100,000 servo motors a year need a seal under the small cable box on their encoder cover; it keeps out water jets and guards five thin signal cores against the edge of a drilled window. Taken from the box's centre, x toward the shaft end, the box's rim is 19.5 by 25 mm with 2.4 mm corner radii and its corner at +x, +y cut off by 6.4 mm, and it stands on feet 4.8 mm across and 0.8 mm high at (5, -8) and (-5, 8). The window is 12 mm in diameter at the centre, through a wall 4.1 to 4.9 mm thick, and a plug with a section of 7.5 by 3.4 mm must still pass; the cover can reach 100 °C.

Sealing and edge protection are both jobs for soft rubber, so a single NBR moulding combines a flat pad with a tube that hangs into the window.

The pad follows the box's rim, cut corner included, and is 1 mm thick. Since the feet are 0.8 mm high, it is squeezed by 20%. Their holes are 5.2 mm, which leaves 1.9 mm of rubber to the outside and 0.8 mm to the window.

The tube is 11.9 mm outside, so it slips in with 0.05 mm all round. Its 0.85 mm wall leaves a 10.2 mm way, and the plug's diagonal of 8.2 mm passes. At 5.2 mm long it covers the window's edge all the way round, and ends 0.3 mm past the wall where that is thickest, on the two sides at +y and -y. A 4.8 mm tube would end about 0.1 mm short there, and leave over a quarter of the edge bare.

The heat takes NBR to its limit, so long life there remains to be proven.

CAD program (build123d, mm):

```python
"""Encoder box gasket."""

import math
from build123d import *

COVER_WINDOW = 12
BOX_W = 25
BOX_CORNER = 2.4
BOX_SCREW_Y = 8
ENC_BOX_L = 19.5
ENC_SCREW_X = 5
ENC_BOX_CUT = 6.4
ENC_CUT_WALL = 3.6
GASKET_T = 1
GASKET_HOLE = 5.2
LINER_WALL = 0.85
LINER_PLAY = 0.05
ENC_LINER_L = 5.2  # past the window's edge where the wall is thickest, 4.9


def outline(corners, plane=Plane.XY):
    """A closed sketch through corners (x, y) or (x, y, radius)."""
    points = [c[:2] for c in corners]
    if sum(a[0] * b[1] - a[1] * b[0] for a, b in zip(points, points[1:] + points[:1])) < 0:
        points.reverse()
    with BuildSketch() as sketch:
        Polygon(*points, align=None)
        for radius in sorted({c[2] for c in corners if len(c) > 2}):
            spots = [c[:2] for c in corners if c[2:] == (radius,)]
            fillet([v for v in sketch.vertices() if any(math.dist((v.X, v.Y), p) < 1e-4 for p in spots)], radius)
    return plane * sketch.sketch


ENC_SCREWS = [(ENC_SCREW_X, -BOX_SCREW_Y), (-ENC_SCREW_X, BOX_SCREW_Y)]


def encoder_box_corners(inset=0):
    x, y, r = ENC_BOX_L / 2 - inset, BOX_W / 2 - inset, 0.8 if inset else BOX_CORNER
    cut = ENC_BOX_CUT + (ENC_CUT_WALL * math.sqrt(2) - 2 * inset if inset else 0)
    return [(x, -y, r), (x, y - cut, r), (x - cut, y, r), (-x, y, r), (-x, -y, r)]


def gasket(corners, screws, window, liner):
    """A flat seal with a liner that hangs into the window."""
    with BuildPart() as part:
        extrude(outline(corners()), GASKET_T)
        extrude(offset(window, -LINER_PLAY, mode=Mode.PRIVATE), -liner)
        extrude(offset(window, -LINER_PLAY - LINER_WALL, mode=Mode.PRIVATE), liner, both=True, mode=Mode.SUBTRACT)
        with Locations(*screws):
            Hole(GASKET_HOLE / 2)
    return part.part


with BuildSketch() as window:
    Circle(COVER_WINDOW / 2)

result = gasket(encoder_box_corners, ENC_SCREWS, window.sketch, ENC_LINER_L)
```
